A robotic mower goes home when it rains. It notices this by a small current between two metal contacts on its top face, 10 mm apart between centres. You are designing the contact; we need 60,000 a year.

Measured from that top face, each contact passes down a 3.1 mm hole that is 7.5 mm deep. On the inside a push-on wire terminal needs at least 4 mm of bare metal. Outside, a drop of water must be able to bridge the two contacts, but they must not touch or hold a puddle between them. Keep the outside part under 3 mm high, as hands pass over it.

The hole has to stay watertight under a hose. The contact sees years of rain, fertiliser and a weak current, and no mechanical load except the plugging of its wire.

The contact carries almost no current but must not rust, so it is stainless steel 304, passivated. A pin with a head is a cold heading job, one blow from wire, which suits 60,000 a year.

- The shank is 3 mm, which leaves a thin, even gap for adhesive in the 3.1 mm hole. The adhesive makes the seal.
- It is 12 mm long under the head: 7.5 mm in the hole and 4.5 mm for the terminal. The end tapers to 2.2 mm so that the terminal starts easily.
- The head is 5.2 mm across and covers the hole's mouth. Between two heads 4.8 mm remain, for a drop to bridge.
- It is 2 mm high and its edge is rounded by 1 mm, so a hand slides over it. The top is flat over the middle 3.2 mm; a drop that stays there touches only one contact and does no harm.

CAD program (OpenSCAD, mm):

```openscad
// Rain electrode. The head's underside is at z = 0.

$fn = 96;

head_radius = 2.6;
head_height = 2;
head_rounding = 1;

// Corners (radius, z)
RAIN_ELECTRODE = [
    [0, -12], [1.1, -12], [1.5, -11.5], [1.5, 0], [head_radius, 0],
    for (a = [0 : 5 : 90])
        [head_radius - head_rounding + head_rounding * cos(a),
         head_height - head_rounding + head_rounding * sin(a)],
    [0, head_height]
];

// A section of corners (radius, z) revolved about z.
module turned(section) {
    rotate_extrude() polygon(section);
}

turned(RAIN_ELECTRODE);
```
